Between a press's ram and the head plate below it an 11 mm gap narrows at every stroke, and this part keeps fingers out of it. It stands on the plate, held from below by four M4 screws at (±19, ±19) from the ram's axis that project 6.5 mm; the ram is 40 mm across, runs without touching, and starts each working stroke with its end 11 mm above the plate. Guide rods 8 mm thick stand at (0, ±34), a fixed block comes down to 20 mm above the plate when the head is raised, no working load acts here, the surface is wiped with ethanol, and 500 a year are required.

A collar a little taller than the gap closes it. At 12 mm high it overlaps the ram's end by 1 mm even at the start of the stroke, and the gap is never open from the side. With the head raised, 8 mm remain below the fixed block.

The bore is 42 mm, so the ram passes with 1 mm all round. A 50 mm square outline gives the four screws their metal in the corners, where a round collar would have to be wider, and it stays 5 mm clear of the guide rods. The threads are blind, 8 mm deep for 6.5 mm of screw, so the top face has no holes to trap dirt.

It carries no load, so I choose the material for weight and cleaning: 6061 plate, milled and anodised. Corner radii are 5 mm.

The part in CadQuery (millimetres):

```python
"""Flange."""

import cadquery as cq

PITCH = {4: 0.7, 5: 0.8, 6: 1, 8: 1.25, 10: 1.5}
FLANGE_TAP = (4, 8)
CORNER_R = 5
FLANGE_SIDE, FLANGE_T, FLANGE_GRID = 50, 12, 38
RAM_BORE = 42

m, depth = FLANGE_TAP

flange = (
    cq.Workplane("XY")
    .box(FLANGE_SIDE, FLANGE_SIDE, FLANGE_T, centered=(True, True, False))
    .edges("|Z")
    .fillet(CORNER_R)
    .faces("<Z")
    .workplane(origin=(0, 0, 0))
    .hole(RAM_BORE)
    .faces("<Z")
    .workplane(origin=(0, 0, 0))
    .rarray(FLANGE_GRID, FLANGE_GRID, 2, 2)
    .hole(m, depth)
    .faces("<Z")
    .workplane(origin=(0, 0, 0))
    .rarray(FLANGE_GRID, FLANGE_GRID, 2, 2)
    .hole(m - PITCH[m], depth + 2 * PITCH[m])
)

result = flange
```
